We need the flange between a wheel bracket and its brake; it also closes the gear room and holds the fast shaft's bearing. Stations are from the bracket's outer face, brake side positive.

- Bracket: 90 mm bore, eight 6.6 holes on a 100 circle in line with M6 threads in the hub behind, and a pocket 115.5 across round the face.
- Standing gear in the bore: its face is at -5, with four 4 mm spring pins, 16 long, on an 82 circle. It passes 32 N m to your part.
- Planet carrier: 61 across, reaching to -3.5.
- Shaft bearing: 15 x 35 x 11, starting at 4; its outer ring stands still.
- Brake's counter plate: 114 across, seated at 23, with a 60 mm pilot 2 long and four M5 screws on a 90 circle. An O-ring, 56 x 2, seals its pilot's end.

Brake torque 8 N m. Grease stays inside. 600 a year.

Torques are small and the part is bulky, so it is turned from 6061-T6 aluminium, with every seat on one axis.

A spigot of 89.96 mm enters the bracket by 5 mm, up to the gear's face, and carries an O-ring groove. Inside, a 66 mm recess clears the carrier. Four reamed holes take half of each spring pin, at 32 / 0.041 / 4 = 195 N a pin.

The body is 114 mm across, matching the counter plate and clearing the pocket by 0.75 all round. Its 35 mm bearing seat stops on a 30 mm shoulder at station 4, and a circlip groove behind the bearing holds it. The 60 mm pilot bore is 3.6 deep, so a 1.6 mm space squeezes the 2 mm O-ring by a fifth.

Eight screw holes are counterbored 9 mm deep, which sinks the M6 heads below the counter plate. Four M5 threads, 15 deep, stand halfway between them.

CAD program (CadQuery, mm):

```python
"""Brake adapter, turned about z with the brake at +z. The bracket's outer face, station 0, lies at z = 64."""

import math
import cadquery as cq


def polar(r, angle):
    return r * math.cos(math.radians(angle)), r * math.sin(math.radians(angle))


def circle_of(d, count, first=0.0):
    return [polar(d / 2, first + 360 * k / count) for k in range(count)]


THREAD_PITCH = {2.5: 0.45, 3: 0.5, 4: 0.7, 5: 0.8, 6: 1, 8: 1.25}
CLEARANCE = {2.5: 2.9, 3: 3.4, 4: 4.5, 5: 5.5, 6: 6.6, 8: 9}
DRILL_POINT, RUN_OUT = 140, 3  # a blind thread is drilled RUN_OUT pitches deeper
SLIP = 0.04
SPRING_PIN_D = 4
SPRING_PIN_L = 16
CLIP_35 = (35, 37, 1.5)  # DIN 472 in a bore: bore, groove diameter, thickness
B6202 = (15, 35, 11)
ORING_BORE = 87.6
ORING_GROOVE = 2.1
COUNTER_ORING = (56, 2)
SQUEEZED = 0.8
BOSS_OUT = 64
BOSS_BORE = 90
HUB_BOLTS = circle_of(100, 8)
CARRIER_ROOM = 66
BRAKE_D = 114
ADAPTER_IN = 59
ADAPTER_OUT = 87
SHAFT_BEARING, COUNTER_PILOT, COUNTER_IN = 68, 60, 85
SHAFT_BEARING_END, ADAPTER_RECESS = SHAFT_BEARING + B6202[2], COUNTER_IN - SQUEEZED * COUNTER_ORING[1]
FIXED_DOWELS = circle_of(82, 4, 2.5)
ADAPTER_OUTSIDE = [(BOSS_BORE - SLIP, ADAPTER_IN, 0.5), (BOSS_BORE - SLIP, BOSS_OUT), (BRAKE_D, BOSS_OUT, 0.4), (BRAKE_D, ADAPTER_OUT, 0.3)]
ADAPTER_INSIDE = [(CARRIER_ROOM, ADAPTER_IN, 0.5), (CARRIER_ROOM, BOSS_OUT - 1), (B6202[1] - 5, BOSS_OUT - 1, 0.5), (B6202[1] - 5, SHAFT_BEARING), (B6202[1], SHAFT_BEARING),
                  (B6202[1], ADAPTER_RECESS, 0.5), (COUNTER_PILOT, ADAPTER_RECESS), (COUNTER_PILOT, ADAPTER_OUT, 0.5)]
BRAKE_BOLTS = circle_of(90, 4, 22.5)
ADAPTER_BOLT_SINK = (10.5, 9)


def chamfered(corners):
    """The (radius, z) points of a closed half section whose corners are (diameter, z[, chamfer])."""
    points, out = [cq.Vector(c[0] / 2, c[1]) for c in corners], []
    for k, (corner, p) in enumerate(zip(corners, points)):
        ends = [p + (q - p).normalized() * corner[2] for q in (points[k - 1], points[(k + 1) % len(points)])] if len(corner) > 2 else [p]
        out += [(e.x, e.y) for e in ends]
    return out


def turned(points):
    """The solid turned about z from a half section's (radius, z) points."""
    return cq.Workplane("XZ").polyline(points).close().revolve(360, (0, 0), (0, 1))


def groove(face, floor, low, width):
    """A turned groove in a round face of diameter `face`, down to `floor`, from z = low on."""
    face += math.copysign(0.2, face - floor)
    return cq.Workplane("XY", origin=(0, 0, low)).circle(max(face, floor) / 2).circle(min(face, floor) / 2).extrude(width)


def drill_of(d, depth, kind):
    """Diameter and depth of the drilled part: a tap drill runs on past a blind thread."""
    if kind == "tap":
        pitch = THREAD_PITCH[d]
        return round(d - pitch, 1 if d > 3 else 2), depth + RUN_OUT * pitch
    return round(d - 0.2, 1), depth + 1


def blind_holes(at, d, start, end, kind):
    """Blind holes along z from the face `start` to `end`. kind: ream or tap."""
    way, (core, deep) = math.copysign(1, end - start), drill_of(d, abs(end - start), kind)
    tip = deep + core / 2 / math.tan(math.radians(DRILL_POINT / 2))
    tool = turned([(0, start), (d / 2, start), (d / 2, end), (core / 2, end),
                   (core / 2, start + way * deep), (0, start + way * tip)]).val()
    return cq.Workplane("XY").pushPoints(at).eachpoint(lambda loc: tool.moved(loc))


adapter = (
    turned(chamfered(ADAPTER_OUTSIDE + ADAPTER_INSIDE[::-1]))
    .cut(groove(BOSS_BORE - SLIP, ORING_BORE, ADAPTER_IN + 1.6, ORING_GROOVE))
    .cut(groove(CLIP_35[0], CLIP_35[1], SHAFT_BEARING_END, CLIP_35[2] + 0.1))
    .faces(">Z").workplane(origin=(0, 0, ADAPTER_OUT))
    .pushPoints(HUB_BOLTS)
    .cboreHole(CLEARANCE[6], *ADAPTER_BOLT_SINK)
    .cut(blind_holes(BRAKE_BOLTS, 5, ADAPTER_OUT, ADAPTER_OUT - 15, "tap"))
    .cut(blind_holes(FIXED_DOWELS, SPRING_PIN_D, ADAPTER_IN, ADAPTER_IN + SPRING_PIN_L / 2, "ream"))
)

result = adapter
```
